The back plate of a walking exoskeleton, 4.76 mm of aluminium, carries the reaction of the hip drives from the pelvis up to the pilot's harness and is too limp alone, so an upright stiffener is wanted on each side, two a year. Heights count from the lowest screw: M5 screws come through pelvis plate and back plate together at 0 and 30 mm, reaching 12.5 mm past the back plate, and through the back plate alone at 70, 146, 222, 298, 374 and 450 mm, reaching 7.2 mm past it. Each side takes up to 333 N m of bending at the pelvis, falling towards the shoulders, together with a 166 mm wide strip of the plate; a case wall stands 8 mm to one side of the screw line, and sweat can reach the part.

Bending is greatest at the pelvis and fades upwards, so the rib's depth follows it: 33 mm at the root, tapering to 14 mm at the top. It is 9.53 mm thick, a stock plate size, which leaves 3.2 mm to the case wall.

Screwed down at eight places, rib and plate bend almost as one section. At the first screw above the pelvis plate, with the thread taken out, the section modulus at the rib's free edge is about 3,500 mm³. 333 N m then gives about 95 MPa, against a yield of some 275 MPa for 6061-T6.

The outline is milled flat from plate, and the threads are tapped into the straight edge afterwards. They are 16 mm deep at the two foot screws, which reach furthest in, and 12 mm elsewhere. At the top screw that still leaves about 2.5 mm of metal beyond the hole. Anodising protects the rib from sweat.

CAD program (build123d, mm):

```python
"""Back rib: X runs up the back, with the lowest screw at X = 115; Y points away from the back plate, whose face is Y = 0."""

from build123d import *

BACK_ROWS = (115, 145)
RIB_T = 9.53
RIB_TAP = 12
RIB_ROWS = range(185, 566, 76)
BACK_RIB = [(105, 0, 1), (575, 0, 1), (575, 14, 5), (180, 33, 40), (130, 33, 20), (105, 20, 5)]
RIB_THREADS = [(y, RIB_TAP + 4) for y in BACK_ROWS] + [(y, RIB_TAP) for y in RIB_ROWS]
UP = (Align.CENTER, Align.CENTER, Align.MIN)


def outline(points, plane=Plane.XY):
    """A polygon whose corners (x, y, radius) are rounded."""
    with BuildSketch(plane, mode=Mode.PRIVATE) as sketch:
        Polygon(*[p[:2] for p in points], align=None)
        for x, y, radius in points:
            if radius:
                fillet(sketch.vertices().sort_by_distance((x, y, 0))[0], radius)
    return sketch.sketch


def cross(starts, way, d, length, mode=Mode.SUBTRACT):
    """Holes or pegs that run from each start along way."""
    with Locations(*[Plane(start, z_dir=way).location for start in starts]):
        Cylinder(d / 2, length, align=UP, mode=mode)


with BuildPart() as rib:
    extrude(outline(BACK_RIB), RIB_T)
    for x, deep in RIB_THREADS:
        cross([(x, 0, RIB_T / 2)], (0, 1, 0), 5, deep)

result = rib.part
```
